Behind a delivery robot's nose sit a motor driver, a converter and a resistor, on an upright plate. We need a cover over them that a technician can take off forward in a minute, with the cargo box still in place.

Measure from the plate's front face, the centre plane and the floor. The units reach 28 mm forward and lie 217 to 267 mm up. Two M4 standoffs end 65 mm forward, at ±176 mm, 242 mm up, each with a 3 mm rubber washer. The cover behind yours ends 23 mm forward; its deck is 283 mm up, its sides stand 198 mm out there and widen downward by 1.5°, and its edges have a radius of 12.

The robot climbs risers of 180 mm, and its tyres, 93 mm forward, must touch first. Stay behind 85 mm and above 205 mm. Rain and knocks; 30 a year.

The cap continues the cover behind it, with the same side draft and edge radius, after a 1 mm seam. It is a shallow tub, open at the back and below, so it pulls forward off its standoffs and nothing has to be unhooked.

Its lower edge lies 222 above the floor, 42 over the riser before the tyres sag. The front stands about 72 forward, 21 behind the tyres. Inside, the face comes to 68, which is the standoff and its 3 mm washer.

Two M4 screws through the face are all that hold it. The rubber behind them takes knocks and the spread of a formed part.

The seam lies 23 to 24 forward, over units that reach 28; left open, it would let rain drip on them. So an ABS strip, 360 by 36 and 3 thick, is bonded under the cap's deck and reaches 12 back past its rear edge: across the seam, and 11 under the cover behind. The strip slides out forward with the cap.

ABS, 3 mm, is vacuum-formed: it takes paint, and the tool costs little for 30 pieces a year. The front leans 1.5° and its top edge is rounded 16, so the part leaves the tool. Trimming is two flat cuts, at the seam and at the lower edge. The strip is cut from flat sheet and bonded in after that.

The model, in CadQuery:

```python
"""Nose cap.

X points to the robot's right from the centre plane, Y forward, Z up from the floor. The upright plate's front face is at Y = 287.04.
"""

import math
import cadquery as cq

WALL = 3  # plastic covers
CLEAR = {3: 3.4, 4: 4.5, 5: 5.5, 6: 6.6, 10: 11}
NOSE_UNITS_Z = 242
COVER_X, COVER_TOP, COVER_DRAFT, COVER_R, SEAM = 198, 283, 1.5, 12, 1
NOSE_Y, NOSE_LEAN, NOSE_R, NOSE_SEAM_Y = 357, 1.5, 16, 310
NOSE_LOW = 222
NOSE_SCREW_X = 176
NOSE_LIP, LIP_REACH = (360, 36), 12  # the strip that shuts the seam, and how far it reaches back past the cap's rear edge
BOX_X = 225
SIDES = (1, -1)


def cos(a):
    return math.cos(math.radians(a))


def tan(a):
    return math.tan(math.radians(a))


def both_sides(*corners):
    """The corners of a right half, then their mirror images."""
    return [*corners, *[(-x, z) for x, z in reversed(corners)]]


def nose_screws():
    return [(s * NOSE_SCREW_X, NOSE_UNITS_Z) for s in SIDES]


def cover_side(z, wall=0):
    """How far out the covers' side lies at this height."""
    return COVER_X - wall + (COVER_TOP - z) * tan(COVER_DRAFT)


def nose_face(z, wall=0):
    return NOSE_Y + (COVER_TOP - z) * tan(NOSE_LEAN) - wall / cos(NOSE_LEAN)


def front_body(start, low, wall=0):
    """The front cover as a solid, or with wall its inside: open at start, rounded at its far end, which leans out."""
    top = COVER_TOP - wall
    sides = (
        cq.Workplane("XZ")
        .polyline(both_sides((cover_side(low - 9, wall), low - 9), (cover_side(top + 9, wall), top + 9)))
        .close()
        .extrude(2 * NOSE_Y, both=True)
    )
    return (
        cq.Workplane("YZ")
        .polyline([(start, low), (start, top), (nose_face(top, wall), top), (nose_face(low, wall), low)])
        .close()
        .extrude(BOX_X, both=True)
        .faces(">Z").edges(">Y").fillet(NOSE_R - wall)
        .intersect(sides)
        .faces("<X or >X").edges("not (<Y or <Z)").fillet(COVER_R - wall)
    )


def make_nose_cap():
    """It comes off forward by two screws, with the box in place."""
    cap = front_body(NOSE_SEAM_Y + SEAM, NOSE_LOW).cut(front_body(NOSE_SEAM_Y - 5, NOSE_LOW - 5, WALL))
    holes = (
        cq.Workplane("XZ", origin=(0, nose_face(NOSE_UNITS_Z), 0))
        .pushPoints(nose_screws())
        .circle(CLEAR[4] / 2)
        .extrude(2 * WALL, both=True)
    )
    # The strip is a piece of flat sheet, bonded under the deck after forming
    strip = (
        cq.Workplane("XY", origin=(0, NOSE_SEAM_Y + SEAM - LIP_REACH, COVER_TOP - 2 * WALL))
        .box(*NOSE_LIP, WALL, centered=(True, False, False))
        .edges("|Z").fillet(3)
    )
    return cap.cut(holes).union(strip)


result = make_nose_cap()
```
